- Body of a two-port RJ45 jack; guides and latches plugs.
- Datum: x back from the metal shell's front face, 0.2 ahead of the body's, y from the middle, z up from the board. Ports at y ±6.75.
- Plug: 11.68 x 6.6, latch (6.1 wide, lever 3.25) toward the board. Body ends 5.89 ±0.13 ahead of the latch shoulders, nose up to 2.34 further. Pull 50 N.
- Contact inserts, from above: x 11.45–15.45, 10.6 wide, 11.8 above z 10.7. Eight 0.45 beams at 1.02, tips at x 9.6, z 8, rising in use; hooks from x 2, up to z 13.2.
- Film per port: 12.7 x 0.25, x 0.25–4.7, underside z 10.33.
- Lamps: 2.2 x 1.2 x 4, 5.1 beside port centres, z 1.8; two 0.4 leads each, 1.7 apart, run back to x 6.85 and down into the board.
- Metal shell inside: 27.8 wide, x 0.2–15.55, z to 13.45, with a 0.2 insulating film between its roof and the body; its fingers, 2.8 wide at z 6.8 and back to x 5.8, need 0.4 beside plugs.
- Board: 1.57 thick, 2.5 holes at x 8.85, y ±6.75.
- V-0; one mould slide; 200,000 yearly.

Everything here follows from the plug. The latch ledges end at x 3.1 and the stop wall stands at 9.4, so the body has 6.3 mm and a nominal plug without a nose 0.41 mm of play. A nose needs more, so the latch's slot runs on through the wall as a window up to z 6.6.

Each ledge is 2.9 mm long and 1.73 mm high at its root: 25 / (2.9 x 1.73) = 5.0 MPa of shear. Above the window a comb with 0.6 mm slots guides the 0.45 mm beams.

I mould it in glass-filled PBT, V-0. The single slide draws ports, windows, film grooves and lamp pockets, with 0.5° of draft. The rooms behind the ledges open downward and the contact bays upward, so the two mould halves form them.

Two pegs of 2.3 mm enter the board. Their crush ribs measure 2.6 mm across in 2.5 mm holes, which holds the jack down for soldering.

The part in FreeCAD (millimetres):

```python
"""Jack housing."""

from math import radians, tan
import FreeCAD as App
import Part
from FreeCAD import Vector

BOARD_T = 1.57
JACK_L = 15.75
JACK_W = 28.2
JACK_H = 13.65
PORT_PITCH = 13.5
DRAFT = 0.5
PORT_W, PORT_H, LATCH_W, LEVER_W = 11.9, 6.85, 6.35, 4.1  # at the plug's stop; the draft widens them toward the mouth
PORT_FLOOR, LATCH_FLOOR, LEVER_FLOOR = 3.4, 1.8, 0.75
LEDGE_X, LATCH_ROOM, PLUG_STOP = 3.1, 4, 9.4
NOSE_ROOF = 6.6  # the latch's slot runs on through the stop wall as a window: an RJ45 plug's nose needs 8.3 behind the ledges
RECESS_X, RECESS_W, COMB_X, COMB_SLOT, COMB_FLOOR, FILM_T = 1.05, 8.4, (9.75, 10.6), 0.6, 7.5, 0.2
GUARD_END, GUARD_W, GUARD_T = 4.7, 12.7, 0.25  # from a plug's screen, 6 behind its nose, it is 1.6 round the guard's end to a contact
PEG_X = 8.85
PEG_D = 2.3
PEG_L = 3.6
RIB_SPAN = 2.6
RIB_W = 0.5
CARRIER_X = 11.45
HEAD_W = 11.8
CARRIER_W = 10.6
SHELF_Z = 10.7
PLAY = 0.1
CONTACT_PITCH = 1.02
LAMP_Y = 5.1
LAMP_Z = 1.8
LAMP_L = 4
LAMP_W = 2.2
LAMP_H = 1.2
LEAD_X = 6.85
LEAD_PITCH = 1.7
LEAD = 0.4
SHIELD_T = 0.2
FINGER_W = 2.8
FINGER_L = 5.1
FINGER_ROOM = 0.4
PORTS = (PORT_PITCH / 2, -PORT_PITCH / 2)
CONTACTS = [(3.5 - n) * CONTACT_PITCH for n in range(8)]
LAMPS = [port + side * LAMP_Y for port in PORTS for side in (1, -1)]
ROOF_Z = JACK_H - SHIELD_T
HOUSING_H, HOUSING_L, HOUSING_W = ROOF_Z - FILM_T, JACK_L - 2 * SHIELD_T - PLAY, JACK_W - 2 * SHIELD_T - PLAY
HOUSING_END, PORT_ROOF, FINGER_Z = SHIELD_T + HOUSING_L, PORT_FLOOR + PORT_H, PORT_FLOOR + PORT_H / 2
PORT_STEPS = [(PORT_W, PORT_FLOOR, PORT_ROOF), (LATCH_W, LATCH_FLOOR, NOSE_ROOF), (LEVER_W, LEVER_FLOOR, FINGER_Z)]
FLARE = (PLUG_STOP - SHIELD_T) * tan(radians(DRAFT))
GUARD_Z = PORT_ROOF + FLARE


def drafted_block(w, h, depth):
    """A block of w along X and h along Z, centred on the Y axis and narrowing along it."""
    d = depth * tan(radians(DRAFT))
    return Part.makeWedge(
        -w / 2, 0, -h / 2, -h / 2 + d, -w / 2 + d,
        w / 2, depth, h / 2, h / 2 - d, w / 2 - d,
    )


def front_pockets(points, w, h, depth):
    """Drafted pockets of one size, sunk from the housing's front."""
    pocket = drafted_block(w, h, depth).rotated(Vector(0, 0, 0), Vector(0, 0, 1), -90)
    return [pocket.translated(Vector(SHIELD_T, y, z)) for y, z in points]


def front_hollows():
    """The plug cavities with room for the shield's fingers and grooves for the hook guards, and the lamps' pockets with slots for their leads."""
    hollows = []
    for (w, floor, roof), end in zip(PORT_STEPS, (PLUG_STOP, CARRIER_X + PLAY, LEDGE_X)):
        mouths = [(y, (floor + roof) / 2) for y in PORTS]
        hollows += front_pockets(mouths, w + 2 * FLARE, roof - floor + 2 * FLARE, end - SHIELD_T)
    fingers = [(y, FINGER_Z) for y in PORTS]
    guards = [(y, GUARD_Z + GUARD_T / 2) for y in PORTS]
    lamps = [(y, LAMP_Z) for y in LAMPS]
    leads = [(y + side * LEAD_PITCH / 2, 0) for y in LAMPS for side in (1, -1)]
    hollows += front_pockets(fingers, PORT_W + 2 * FINGER_ROOM, FINGER_W + 3 * PLAY, FINGER_L + 1)
    hollows += front_pockets(guards, GUARD_W + 2 * PLAY, GUARD_T + 2 * PLAY, GUARD_END - SHIELD_T)
    hollows += front_pockets(lamps, LAMP_W + 2 * PLAY, LAMP_H + 2 * PLAY, LAMP_L + PLAY)
    hollows += front_pockets(leads, LEAD + 2 * PLAY, 2 * (LAMP_Z + LEAD), LEAD_X + PLAY)
    return hollows[0].multiFuse(hollows[1:])


def top_hollows():
    """The recess for the hooks, a bay with two shelves for each carrier, and the comb that guides the tips over their whole stroke"""
    hollows = []
    for x0, x1, w, top, floor in (
        (RECESS_X, JACK_L, RECESS_W, HOUSING_H, PORT_ROOF - PLAY),
        (PLUG_STOP - 1, COMB_X[0], RECESS_W - PLAY, PORT_ROOF, COMB_FLOOR + 0.8),
        (CARRIER_X - PLAY, JACK_L, HEAD_W + 2 * PLAY, HOUSING_H, SHELF_Z),
        (CARRIER_X - PLAY / 2, JACK_L, CARRIER_W + 2 * PLAY, SHELF_Z, 0),
    ):
        hollow = drafted_block(x1 - x0, w, top - floor).rotated(Vector(0, 0, 0), Vector(1, 0, 0), -90)
        hollows += [hollow.translated(Vector((x0 + x1) / 2, y, top)) for y in PORTS]
    for y in PORTS:
        for c in CONTACTS:
            hollows.append(Part.makeBox(
                COMB_X[1] - PLUG_STOP + 1, COMB_SLOT, PORT_ROOF - COMB_FLOOR,
                Vector(PLUG_STOP - 1, y + c - COMB_SLOT / 2, COMB_FLOOR),
            ))
    return hollows[0].multiFuse(hollows[1:])


def under_hollows():
    """The room behind each pair of latch ledges."""
    return Part.makeCompound([
        Part.makeBox(LATCH_ROOM, LATCH_W, LATCH_FLOOR, Vector(LEDGE_X, y - LATCH_W / 2, 0))
        for y in PORTS
    ])


def crush_ribs():
    """Four ribs round a peg, 0.1 over its hole, with a lead-in"""
    cross = Part.makeBox(2 * RIB_SPAN, RIB_W, BOARD_T, Vector(-RIB_SPAN, -RIB_W / 2, -BOARD_T)).fuse(
        Part.makeBox(RIB_W, 2 * RIB_SPAN, BOARD_T, Vector(-RIB_W / 2, -RIB_SPAN, -BOARD_T))
    )
    envelope = Part.makeCylinder(RIB_SPAN / 2, 1, Vector(0, 0, -1)).fuse(
        Part.makeCone(PEG_D / 2 - PLAY, RIB_SPAN / 2, BOARD_T - 1, Vector(0, 0, -BOARD_T))
    )
    # turned so that the seams fall between the ribs
    return envelope.rotated(Vector(0, 0, 0), Vector(0, 0, 1), 45).common(cross)


# the sides and the back are drafted, the front is upright
housing = (
    drafted_block(2 * HOUSING_END, HOUSING_W, HOUSING_H)
    .rotated(Vector(0, 0, 0), Vector(1, 0, 0), 90)
    .common(Part.makeBox(JACK_L, JACK_W, 2 * JACK_H, Vector(SHIELD_T, -JACK_W / 2, -JACK_H)))
    .cut(front_hollows())
    .cut(top_hollows())
    .cut(under_hollows())
)

# the pegs find the board before the tails, and their crush ribs hold the jack down for soldering
peg = (
    Part.makeCylinder(PEG_D / 2, PEG_L - 0.5, Vector(0, 0, 0.5 - PEG_L))
    .fuse(Part.makeCone(PEG_D / 2 - 0.5, PEG_D / 2, 0.5, Vector(0, 0, -PEG_L)))
    .fuse(crush_ribs())
)
for y in PORTS:
    housing = housing.fuse(peg.translated(Vector(PEG_X, y, 0)))

result = housing.removeSplitter()
Part.show(result)
```
